Design the end cap a telescope user puts an eye to. It houses a small swinging shutter. Zero is its seat on the eyecup; plus is toward the eye.

- Eyecup: M30 x 0.5 outside thread, 3.5 mm long. The eyepiece also ends at +3.5.
- Shutter: 1 mm sheet, a 10 mm disc on an arm, pivoted 10 mm off the axis and swinging 54 degrees. Its lever is 3 mm wide, reaches 8.5 mm from the pivot, swings 27 degrees to each side of straight out from the axis and must be moved from outside, stopping at both ends of the swing.
- Pivot pin: 2 mm tail, to be closed flush in the cap. The pin and its head take 2.6 mm ahead of the cap's inner face.
- Light: 7 mm clear at that face. The eye's pupil sits at +17.5; leave it at least 8 mm.
- Salt spray, skin contact, traditional look.
- 200 a year.

Depth comes first. The pin needs 2.6 mm and the eyepiece ends at +3.5, so I put the inner face at +6.5, which leaves 0.4 mm. A 2 mm face brings the outside to +8.5, 9 mm short of the eye.

The window is 8 mm: more than the light needs, and covered by the 10 mm disc with 1 mm to spare all round. Open, the disc reaches 14.1 mm from the axis, inside the 29.5 mm bore.

A 12 mm saw, sunk in from the side, cuts a slot 1.2 mm high against the inner face. The lever stands out through it, and the slot's ends stop the swing. The pivot hole is 2.1 mm, countersunk to 3 mm so the pin's tail can be peened flush.

The cap is turned from C360 brass with a 36.5 mm bead to grip. The outer edge is rounded to 1.8 mm and the window chamfered, for the face. It is polished and lacquered.

CAD program (CadQuery, mm):

```python
"""Eye cap."""

import cadquery as cq

EYE_CAP_AT = 505.5
LENGTH = 514
EYE_BEAD_D = 36.5
EYE_CAP_D = 32.5
EYE_BEAD = (1.2, 4)
PLAY = 0.1
PITCH = 0.5
EYE_THREAD = 30
THREAD_L = 4
SPARE = 0.5  # with THREAD_L, takes the inside thread 1 mm past the eyecup's tip
SLOT_W = 1.2
RIVET_D = 2
RIVET_SINK_D = 3
EYE_FACE_T = 2
EYE_WINDOW = 8
EYE_PIVOT_R = 10
LEVER_SAW_D = 12
LEVER_SAW_R = 18.8
SOCKET_L = THREAD_L + SPARE
EYE_CAP_L = LENGTH - EYE_CAP_AT
EYE_FACE = EYE_CAP_L - EYE_FACE_T


def section(*corners):
    """Half section through (diameter, z) corners. A third number rounds the corner, or chamfers it if negative."""
    points = [(d / 2, z) for d, z, *_ in corners]
    half = cq.Sketch().polygon(points + points[:1])
    for d, z, size in (c for c in corners if len(c) == 3):
        corner = half.reset().vertices(cq.selectors.NearestToPointSelector((d / 2, z, 0)))
        half = corner.fillet(size) if size > 0 else corner.chamfer(-size)
    return half.reset()


def minor(d, pitch=PITCH):
    """The bore in which a thread is cut."""
    return d - pitch


def female(d, mouth, end):
    """Corners of a threaded bore, from its mouth to the start of its run-out."""
    return [(d, mouth), (d, end), (minor(d), end)]


step, groove = EYE_BEAD
profile = section(
    (EYE_CAP_D + 1, 0, 0.5), (EYE_CAP_D + 1, step), (EYE_BEAD_D, step, 1.3), (EYE_BEAD_D, groove, 1.3),  # step and bead
    (EYE_CAP_D - 1, groove), (EYE_CAP_D - 1, groove + 0.6), (EYE_CAP_D, groove + 1.3, 1), (EYE_CAP_D, EYE_CAP_L, 1.8),
    (EYE_WINDOW, EYE_CAP_L, -0.8), (EYE_WINDOW, EYE_FACE), (minor(EYE_THREAD), EYE_FACE),
    *female(EYE_THREAD, 0, SOCKET_L)[::-1])
cap = cq.Workplane("XZ").placeSketch(profile).revolve(360, (0, 0, 0), (0, 1, 0))

# the lever's slot
slot = cq.Workplane("XY", origin=(LEVER_SAW_R, 0, EYE_FACE)).circle(LEVER_SAW_D / 2).extrude(-SLOT_W)
cap = cap.cut(slot)

cap = (
    cap.copyWorkplane(cq.Workplane("XY", origin=(0, 0, EYE_CAP_L)))
    .pushPoints([(EYE_PIVOT_R, 0)])
    .cskHole(RIVET_D + PLAY, RIVET_SINK_D, 90, depth=EYE_FACE_T)
)

result = cap
```
